- Takes the drive from a pool cleaner's output shaft to a ring gear inside one wheel.
- Datum: machine's centre plane, x outward; radii from the wheel's axis.
- Ring gear: 45 internal teeth, module 1.75, x from 108 to 116.8; the shaft's axis is 24.5 mm from the wheel's.
- Shaft: 7 mm from x = 103.3 to 121.5, with a 3 x 14 mm cross pin at x = 117.5. It is a slotted spring pin, 3.3 to 3.5 mm across until it is driven in.
- Inboard stop: bush face at x = 103.5.
- A fixed boss, 15 mm across, stands round the wheel's axis up to x = 116.2.
- Beyond x = 116.5 only the space between radii 17 and 33 is free.
- Torque: 0.57 N m running, 1.13 N m at stall; 120 rpm, reversing.
- Pool water with sand, no grease.
- 50,000 a year.

Ring gear and offset leave one answer: 17 teeth. Their tips pass the fixed boss with about 0.4 mm to spare. Acetal runs in water without grease and is moulded with the teeth finished.

The teeth are 8 mm wide, from x = 107.5 to 115.5, and end before the space narrows. At stall 76 N acts on 7.5 mm of face: 76 / (7.5 x 1.75 x 0.3) = 19 MPa.

The shaft drives through its cross pin. It lies in an open slot, 3.3 mm wide, across a collar on the outer end. Each pin end presses with about 100 N on 2.8 x 3 mm, or 12 MPa. The slot lets the pinion slide on first, and the pin then goes in and holds it endways. As drawn the slot is too tight for that: its draft leaves 3.25 mm at the pin, up to 0.25 mm less than the pin measures before it is driven. The slot must be widened to 3.7 mm at its mouth, which leaves 3.65 mm at the pin, before the mould is made.

A hub runs inward to 0.3 mm from the bush and lengthens the 7.15 mm bore to 11.7 mm. The ring between hub and teeth is hollowed to a 2.6 mm web, for even shrinkage.

The part in CadQuery (millimetres):

```python
"""Drive pinion. The shaft's cross pin lies in the slot of its collar.

z runs outward along the shaft's axis; z = 0 is the hub's inner face, at x = 103.8 in the machine.
"""

from math import acos, cos, degrees, pi, radians, sin, tan
import cadquery as cq

DRAFT = 0.6
LEAD_IN = 0.5
PIN_SLOT = 3.3
SIDE_MODULE, SIDE_BACKLASH = 1.75, 0.3
PINION_TEETH = 17
FINE_FACE = 8
SHAFT_END_D = 7
PINION_HUB = 3.7
PINION_LUG = 4.5


def polar(radius, angle):
    return radius * cos(radians(angle)), radius * sin(radians(angle))


SLOPE = tan(radians(DRAFT))


def turned(profile):
    """A round body from its (radius, height) profile."""
    return cq.Workplane("XZ").polyline(profile).close().revolve(360, (0, 0, 0), (0, 1, 0))


def peg(start, end, d, draft=DRAFT):
    """A boss or a cored hole along z that narrows from start to end."""
    tip = d / 2 - abs(end - start) * tan(radians(draft))
    return turned([(0, start), (d / 2, start), (tip, end), (0, end)])


def shaft_hole(d, start, end, land):
    """A moulded bore along z: a land in the middle, where the core pins meet, and draft toward both ends."""
    middle, waist = (start + end) / 2, d / 2
    mouth = waist + ((end - start - land) / 2 - LEAD_IN) * SLOPE
    return turned([
        (0, start), (mouth + LEAD_IN, start), (mouth, start + LEAD_IN), (waist, middle - land / 2),
        (waist, middle + land / 2), (mouth, end - LEAD_IN), (mouth + LEAD_IN, end), (0, end),
    ])


def gear(module, teeth, backlash, start, width, tip=1.0, root=1.25):
    """A 20 degree involute spur gear, one tooth on +x."""
    pitch, pressure = module * teeth / 2, radians(20)
    base = pitch * cos(pressure)
    outer, inner = pitch + module * tip, pitch - module * root
    thick = module * pi / 2 - backlash / 2

    def half(radius):
        roll = acos(min(base / radius, 1))
        return degrees(thick / (2 * pitch) + tan(pressure) - pressure - tan(roll) + roll)

    low = max(base, inner + 0.2 * module)
    flank = [low, (low + outer) / 2, outer]
    foot = half(low) + degrees(0.1 * module / inner)
    profile = cq.Workplane("XY", origin=(0, 0, start)).moveTo(*polar(inner, -foot))
    for k in range(teeth):
        turn = k * 360 / teeth
        up, down = ([polar(r, turn + way * half(r)) for r in flank] for way in (-1, 1))
        profile = (
            profile.lineTo(*up[0])
            .threePointArc(up[1], up[2])
            .lineTo(*down[2])
            .threePointArc(down[1], down[0])
            .lineTo(*polar(inner, turn + foot))
        )
        if k < teeth - 1:
            profile = profile.lineTo(*polar(inner, turn + 360 / teeth - foot))
    return profile.close().extrude(width)


top = PINION_HUB + FINE_FACE
collar = turned([(4.2, top), (7.1, top), (7, top + PINION_LUG), (4.3, top + PINION_LUG)])
pin_slot = (
    cq.Workplane("XY", origin=(0, 0, top + PINION_LUG))
    .rect(18, PIN_SLOT)
    .extrude(-PINION_LUG, taper=DRAFT)
)

pinion = (
    gear(SIDE_MODULE, PINION_TEETH, SIDE_BACKLASH, PINION_HUB, FINE_FACE)
    .cut(peg(PINION_HUB, top - 2.6, 20.6, 2))
    .union(peg(top, 0, 12.6))
    .cut(shaft_hole(SHAFT_END_D + 0.15, 0, top, FINE_FACE))
    .union(collar)
    .cut(pin_slot)
)

result = pinion
```
